We need the top side member of a machine frame, two per machine and 50 a year. At the front it meets a member 40 mm square that rises toward it at 45°; their top faces meet 240 mm behind the frame's front, 1,750 mm above the floor. At the rear it meets a vertical post, also 40 mm square, whose back face is 780 mm behind the front. All these members have 4 mm corner radii. A cross member that carries a hinged cover butts against its inner side, centred 346 mm behind the front, and pulls up with about 210 N when the cover is open. Both corners must be closed against dirt.

The two corners differ, so the two ends do too. The front joint turns 45° and gets a 22.5° cut; the rear one turns 90° and gets a 45° cut. Mitres close the tube at both corners without caps. The top face comes out 540 mm long, the underside 483 mm.

Square tube of 40 mm in S235 matches the neighbours and gives the cross member a flat side to be welded to. The pull acts 98 mm from the front joint on a 512 mm span. Taken as simply supported, that bends the tube with 210 × 98 × 414 / 512 = 16.6 N·m, or about 5 MPa with a 2 mm wall. The wall is therefore chosen for sound welding, not for strength.

A saw with a swivelling head does all the work, and the coat goes on after the frame is welded.

The model, in FreeCAD:

```python
"""Roof tube. x runs to the rear and y up; the origin lies on the tube's axis at the front mitre,
248.3 behind the frame's front and 1730 above the floor."""

import math
import FreeCAD as App
import Part
from FreeCAD import Vector

DEPTH = 780
TUBE, TUBE_WALL, TUBE_R = 40, 2, 4
HALF = TUBE / 2
REAR_Y = DEPTH - HALF
SLOPE, SLOPE_RUN = 45, 240
MITRE_TAN = math.tan(math.radians(SLOPE / 2))
MITRE = HALF * MITRE_TAN


def bar(start, end, size, r):
    """A square bar along x, centred on the axis, with corner radius r."""
    box = Part.makeBox(end - start, size, size, Vector(start, -size / 2, -size / 2))
    return box.makeFillet(r, [e for e in box.Edges if abs(e.Curve.Direction.x) > 0.9])


def tube_radius(wall):
    return TUBE_R + wall - TUBE_WALL


def tube(length, start=0, end=0):
    """Hollow section along x, its ends mitred in the xy plane."""
    outer = bar(-TUBE, length + TUBE, TUBE, tube_radius(TUBE_WALL))
    inner = bar(-TUBE, length + TUBE, TUBE - 2 * TUBE_WALL, tube_radius(0))
    a, b = (TUBE * math.tan(math.radians(angle)) for angle in (start, end))
    corners = [(-a, -TUBE), (length - b, -TUBE), (length + b, TUBE), (a, TUBE)]
    outline = Part.makePolygon([Vector(x, y, -TUBE) for x, y in corners + corners[:1]])
    mitred = Part.Face(outline).extrude(Vector(0, 0, 2 * TUBE))
    return outer.cut(inner).common(mitred)


result = tube(REAR_Y - SLOPE_RUN - MITRE, -SLOPE / 2, 45)
Part.show(result)
```
